A drone's folding arm is locked by a part that the operator turns by gloved hand to draw two half shells together; in flight the joint bends with 88 N m. Measured along the arm from the frame's face, the closed shells form a cone from 47.6 mm diameter at 36 mm to 42.8 mm at 64 mm, followed by a male M42 x 3 thread from 69 to 89 mm and a plain 37 mm collar, with rivet heads starting at 131 mm. The part must run back clear of the shells, keep grit out of the thread with a 37 x 2 mm O-ring and resist shaking loose, in quantities of 60,000 a year.

To free the shells the mouth must travel from 36 mm to beyond 64 mm, and the far end must stop at the rivets. A sleeve 66 mm long does both with 29 mm of travel. Its thread runs off the male one after 20 mm, just under seven turns, and the operator pulls it the last 9 mm along the collar.

Its bore repeats the cone, so turning it wedges the shells together along 28 mm. The thread behind is 19 mm long. Near the outer end an O-ring groove of 40.2 mm leaves 1.6 mm for the 2 mm cord, a squeeze of a fifth. The ring wipes the collar, and its drag brakes the sleeve.

Glass-filled nylon is moulded with twelve grip ribs on a 54 mm body. The thread and groove are then turned, while the cone stays as moulded. The groove lies behind a narrower lip, so a straight core couldn't be drawn out of it. The wall over the thread's inner end is 3.2 mm.

The part in FreeCAD (millimetres):

```python
"""Lock sleeve."""

import FreeCAD as App
import Part
from FreeCAD import Vector

UP = Vector(0, 0, 1)
CONE = ((23.8, 36), (21.4, 64))  # the sleeve wedges both halves of the lap together here
LOCK_THREAD = 42
LOCK_FROM = 69
SLEEVE_END, SLEEVE_LIP, SLEEVE_LIP_D, SLEEVE_RELIEF, SLEEVE_R, SLEEVE_RIBS = 102, 98.6, 37.4, 88, 27, 12
SLEEVE_GROOVE, SLEEVE_GROOVE_D, SLEEVE_LAND_D, SLEEVE_RUN_OUT = 3, 40.2, 39, 5  # its O-ring rubs on the collar, squeezed by a fifth


def oblong(x0, x1, width, radius, z):
    y = width / 2 - radius
    centres = [(x1 - radius, y), (x0 + radius, y), (x0 + radius, -y), (x1 - radius, -y)]
    arcs = [Part.makeCircle(radius, Vector(cx, cy, z), UP, 90 * i, 90 * (i + 1)) for i, (cx, cy) in enumerate(centres)]
    edges = []
    for arc, following in zip(arcs, arcs[1:] + arcs[:1]):
        edges += [arc, Part.makeLine(arc.Vertexes[-1].Point, following.Vertexes[0].Point)]
    return Part.Wire(edges)


def turned(profile):
    """A body of revolution from (radius, height) points."""
    points = [Vector(r, 0, h) for r, h in profile]
    return Part.Face(Part.makePolygon(points + points[:1])).revolve(Vector(0, 0, 0), UP, 360)


mouth, thread_r, lip_r = CONE[0][1], LOCK_THREAD / 2, SLEEVE_LIP_D / 2
groove_r, land_r, land = SLEEVE_GROOVE_D / 2, SLEEVE_LAND_D / 2, (SLEEVE_LIP - SLEEVE_GROOVE, SLEEVE_RELIEF + SLEEVE_RUN_OUT)
thread = [(groove_r, SLEEVE_LIP), (groove_r, land[0]), (land_r, land[0]), (land_r, land[1]), (thread_r + 0.3, land[1]),
          (thread_r + 0.3, SLEEVE_RELIEF), (thread_r, SLEEVE_RELIEF), (thread_r, LOCK_FROM)]

body = turned([(0, mouth), (SLEEVE_R, mouth), (SLEEVE_R - 0.2, mouth + 6), (SLEEVE_R - 2.8, LOCK_FROM), (SLEEVE_R - 3.6, SLEEVE_END - 2), (SLEEVE_R - 5, SLEEVE_END), (0, SLEEVE_END)])
rib = Part.makeLoft([oblong(SLEEVE_R - 5, SLEEVE_R - 0.3, 3.6, 0.8, mouth + 5), oblong(SLEEVE_R - 5, SLEEVE_R - 1.3, 2.4, 0.8, SLEEVE_END - 5)], True, True)
ribs = [rib.rotated(Vector(0, 0, 0), UP, (k + 0.5) * 360 / SLEEVE_RIBS) for k in range(SLEEVE_RIBS)]
bore = turned([(0, mouth), (0, SLEEVE_END), (lip_r + 0.1, SLEEVE_END), (lip_r, SLEEVE_LIP), *thread, (CONE[1][0] - 0.1, LOCK_FROM), *CONE[::-1]])

result = body.multiFuse(ribs).removeSplitter().cut(bore).removeSplitter()
Part.show(result)
```
